- Hand lever for the valve that lets air back into a vacuum chamber. It is worked by feel, so it needs a definite end at open and at shut, and its direction must show the setting.
- Datum: stem axis, and the step on the stem where the lever rests. The pipe axis is 16 mm below.
- Stem: 6 mm, with flats 4 mm apart that face along the pipe when open. An M6 lock nut clamps the lever.
- Open, it points outward along the pipe; shut, it has turned 90° clockwise.
- The valve's stop is a 5 mm thick lug centred over the pipe, on the inward side. It stands 7.5 to 10.3 mm from the stem axis and 2.5 mm above the step.
- A 14.5 mm silencer lies on the pipe axis, 20 to 51 mm out. Fingers must fit above it.
- A soft grip is moulded over the handle.
- The valve takes 0.7 N m; the hand should need under 20 N. Someone may lean on it with 100 N.
- -20 to +60 °C, resin vapour. 20,000 a year.

One flat strip can be handle, stem drive and both stops, so the lever is blanked and bent from 2.5 mm S700MC, then zinc-plated against rust.

It reaches 64.5 mm. The valve then needs 0.7 ÷ 0.0645 = 11 N at the tip and 17 N at mid-grip, 41 mm out.

Beside the eye, a shoulder meets one flank of the lug when shut, and a horn meets the other when open. A 100 N sideways push at the tip loads the horn with 6,450 ÷ 8.6 = 750 N, or 750 × 2.4 ÷ 8.4 mm³ = 214 MPa at its root, under the steel's 700. The eye's 6.7 mm radius clears the lug by 0.8 mm.

The strap rises at 42° before it levels out, which leaves at least 16 mm between steel and silencer for grip and fingers.

Pressing toward the pipe is its weak direction. At the tip, 100 N puts 100 × 56.4 ÷ 9.4 mm³ = 600 MPa on the 9 mm wide strap. In S355 it would bear 100 N only up to about 41 mm from the stem, and fail the lean over its last 23 mm. That is why the steel is S700MC: it yields at 700 MPa, so the strap bears 100 N right to the tip. The first bend's inside radius is 4 mm, because this harder steel could crack at 3 mm.

The model, in CadQuery:

```python
"""Vent lever."""

import math

import cadquery as cq

NECK_D = 11
LUG_T = 5
STEM_D = 6
STEM_AF = 4
LEVER_W = 9
LEVER_DROOP = 4
LEVER_RADII = (4, 5)  # inside the bends: S700MC needs 1.5 times its thickness
STOP_R = 10
LEVER_T = 2.5  # S700MC
VENT_LEVER = (9.1, 42, 10.6, 35)
VENT_EYE = 6.7
HORN_Y = -7  # the vent lever's horn is drawn out along the lug's flank


def lever_path(flat, angle, rise, handle):
    """Middle line of a lever from the end of its flat: bend, rise, bend, handle."""
    r1, r2 = (r + LEVER_T / 2 for r in LEVER_RADII)

    def on_bend(degrees):
        a = math.radians(degrees)
        return flat + r1 * math.sin(a), LEVER_T / 2 + r1 * (1 - math.cos(a))

    turn = angle + LEVER_DROOP
    chord = 2 * r2 * math.sin(math.radians(turn / 2))
    chord_angle = math.radians(angle - turn / 2)
    return (
        cq.Workplane("XY")
        .moveTo(flat, LEVER_T / 2)
        .threePointArc(on_bend(angle / 2), on_bend(angle))
        .polarLine(rise, angle)
        .tangentArcPoint((chord * math.cos(chord_angle), chord * math.sin(chord_angle)))
        .polarLine(handle, -LEVER_DROOP)
        .wire()
    )


def strap(flat, path):
    """A section swept along a lever's path and ended in a half round."""
    half = LEVER_W / 2
    droop = math.radians(LEVER_DROOP)
    end = cq.Plane(
        origin=path.vertices(">X").val().toTuple(),
        xDir=(math.cos(droop), -math.sin(droop), 0),
        normal=(math.sin(droop), math.cos(droop), 0),
    )
    tip = (
        cq.Workplane(end)
        .moveTo(0, -half)
        .threePointArc((half, 0), (0, half))
        .close()
        .extrude(LEVER_T / 2, both=True)
    )
    return (
        cq.Workplane("YZ", origin=(flat, LEVER_T / 2, 0))
        .rect(LEVER_T, LEVER_W)
        .sweep(path)
        .union(tip)
    )


def lever_eye(flat, radius):
    """The flat of a lever. Its shoulder meets the lug when shut; its horn meets it when open."""
    stop, half = LUG_T / 2, LEVER_W / 2
    shoulder = [(flat, half), (flat - 1, half), (stop + 2, STOP_R), (stop, STOP_R)]
    horn = [(0, 0), (0, -stop), (-STOP_R, -stop), (-STOP_R, HORN_Y + 2), (3 - STOP_R, HORN_Y), (3, HORN_Y), (flat - 1, -half), (flat, -half)]
    return (
        cq.Workplane("XZ")
        .polyline(shoulder + [(stop, 0)] + horn)
        .close()
        .extrude(-LEVER_T)
        .edges("|Y")
        .filter(lambda e: e.Center().x < flat / 2 and math.hypot(e.Center().x, e.Center().z) > STOP_R)
        .fillet(0.5)
        .union(cq.Workplane("XZ").circle(radius).extrude(-LEVER_T))
    )


def lever_hole():
    flats = cq.Workplane("XZ").rect(STEM_AF + 0.1, NECK_D).extrude(-LEVER_T)
    return cq.Workplane("XZ").circle(STEM_D / 2 + 0.05).extrude(-LEVER_T).intersect(flats)


eye = lever_eye(VENT_LEVER[0], VENT_EYE)
arm = strap(VENT_LEVER[0], lever_path(*VENT_LEVER))

result = eye.cut(lever_hole()).union(arm)
```
